A gear puller's jaw swings on this pin, and the whole pull of that jaw passes through it: up to 29 kN, square to the pin, when the jaw slants on wide work.

Measure from the middle plane of the jaw. The jaw is 13 mm thick. It sits in a 14 mm slot in the head, with a cheek on each side. Jaw and cheeks all have 11 mm holes. The head is round, 64 mm across, and the pin's axis lies 21.5 mm from its centre, so each hole runs out through a curved rim: the wall is closed all round only to about 17 mm from the middle. On the pin's axis the head is 47.4 mm long, and nothing should stand out beyond that.

The pin must stay put in use, yet a workshop must be able to change a jaw with a hammer and drift. The jaw turns on it slowly, through 36 degrees. Two per tool, so 8,000 a year.

Shear is modest: 29 kN over two sections of 93 mm² is 155 MPa. Bending governs. With the reaction 3 mm inside each cheek, 14.5 kN × 6.75 mm gives about 770 MPa, so the pin is 42CrMo4 at 40 HRC, which yields above 1,100.

It is 10.9 mm across, which leaves 0.1 mm in the holes; it can then be hardened without grinding. At 45 mm long, its ends lie 1.2 mm inside the head, measured on the pin's axis.

A band of straight knurl, 11.1 mm across, holds it in one cheek. The rest of the pin slides through by hand, and the band is driven in last and drifted out the same way. The band lies from 8 to 14 mm off the middle: 1 mm clear of the slot, and short of where the hole breaks through the rim.

The pin is turned and knurled from bar, chamfered at both ends, hardened, zinc plated and baked.

CAD program (CadQuery, mm):

```python
"""Pivot pin."""

import cadquery as cq

PIN_D = 10.9
PIN_L = 45
PIN_CHAMFER = 0.8
KNURL_D, KNURL_L, KNURL_Z = 11.1, 6, -11  # a band of straight knurl next to the slot, where the cheek is closed all round the hole

knurl = cq.Workplane("XY", origin=(0, 0, KNURL_Z)).cylinder(KNURL_L, KNURL_D / 2)

pin = (
    cq.Workplane("XY")
    .cylinder(PIN_L, PIN_D / 2)
    .union(knurl)
    .faces("<Z or >Z")
    .edges()
    .chamfer(PIN_CHAMFER)
)

result = pin
```
